- Clamps a motor shaft's front bearing in its housing and holds the seal that keeps gear grease out of the motor.
- Datum: front face of the housing's hub, z = 0; forward is negative.
- Hub: 32.6 mm outside, bore 23 mm H6, four M2 threads on a 28.5 mm circle.
- Bearing 17 × 23 × 4 mm, front face at z = 0.9, against a shoulder behind.
- Shaft: 18 mm seal land, then a 19.6 mm collar from z = −0.3 to 0.9; up to 3,500 rpm.
- Lip seal 18 × 24 × 3 mm.
- A flexing gear sleeve, 34 mm inside, surrounds the plate. A coupling ring 23 mm across turns in front, its face at z = −6.4.
- Axial thrust about 100 N, both ways; grease on the front.
- Quantity: 1,500 a year.

The plate has to press on the bearing and not on the hub. Its spigot, 22.98 mm h7 and 1.2 mm long, reaches the bearing while the flange still stands 0.3 mm off. Sealant fills the gap. A gap of 0.15 mm would be too small to clamp the outer ring for certain: the bearing may be 0.12 mm under its 4 mm width, which would leave 0.03 mm for the length errors of spigot and bearing seat. I hold the spigot's length to ±0.05 mm, and ask the housing's designer to hold the seat's depth, 4.9 mm from the hub's front face to the shoulder, to ±0.05 mm as well. At worst 0.3 − 0.12 − 0.1 = 0.08 mm of gap then remains.

I turn it from C45, drill it in a jig and black it. Steel suits the tight section: between the 24 mm seal seat and the screw holes only 1.05 mm is left. The seat is H8 and 3 mm deep, the full width of the seal.

The outside follows the hub at 32.6 mm, 0.7 mm clear of the gear sleeve. Behind the seal the bore narrows to 21 mm, which backs the seal and clears the shaft's collar by 0.7 mm. The front face is at z = −4.25. The 2 mm screw heads on it stand outside the coupling ring's circle.

CAD program (build123d, mm):

```python
"""Retaining plate.

The solid's z = 0 is its front face, which lies at z = -4.25 in the brief; the rear is up in both.
The Z_ values below count from the actuator's output face.
"""

from math import cos, radians, sin
from build123d import *

Z_RETAINER, Z_FRONT_BEARING = 22.35, 27.5
EDGE, LEAD_IN = 0.2, 0.3  # chamfers
SLIP = 0.02
CAP = (3.8, 2, 1.5, 2.4)
HUB_D = 32.6
Z_HUB = 26.6
RETAINER_CIRCLE = 28.5
RETAINER_SCREWS = 4
ROTOR_BEARING = (17, 23, 4)
OUTER_SHOULDER = 21.4
RETAINER_GAP = 0.3  # the flange stands off the hub, also with a bearing 0.12 under its width; spigot length +-0.05
SHAFT_SEAL = (18, 24, 3)


def polar(r, angle):
    return (r * cos(radians(angle)), r * sin(radians(angle)))


def circle_of(d, count, first=0):
    return [polar(d / 2, first + 360 * k / count) for k in range(count)]


RETAINER_AT = circle_of(RETAINER_CIRCLE, RETAINER_SCREWS, 45)


def outline(base, *corners):
    """Half section of a round piece as (radius, height above base). A corner is (diameter, height) or (diameter, height, chamfer)."""
    raw, points = [Vector(c[0] / 2, c[1] - base) for c in corners], []
    for k, corner in enumerate(corners):
        ends = [raw[k] + (raw[j % len(raw)] - raw[k]).normalized() * corner[2] for j in (k - 1, k + 1)] if len(corner) == 3 else [raw[k]]
        points += [(p.X, p.Y) for p in ends]
    return points


def section(points):
    return Face(Wire.make_polygon([(r, 0, z) for r, z in points]))


RETAINER = outline(
    Z_RETAINER, (SHAFT_SEAL[1], Z_RETAINER, LEAD_IN), (HUB_D, Z_RETAINER, EDGE), (HUB_D, Z_HUB - RETAINER_GAP, EDGE), (ROTOR_BEARING[1] - SLIP, Z_HUB - RETAINER_GAP),
    (ROTOR_BEARING[1] - SLIP, Z_FRONT_BEARING, 0.1), (OUTER_SHOULDER - 0.4, Z_FRONT_BEARING), (OUTER_SHOULDER - 0.4, Z_RETAINER + SHAFT_SEAL[2]), (SHAFT_SEAL[1], Z_RETAINER + SHAFT_SEAL[2]))

with BuildPart() as plate:
    revolve(section(RETAINER), Axis.Z)
    with Locations(RETAINER_AT):
        Hole(CAP[3] / 2)

result = plate.part
```
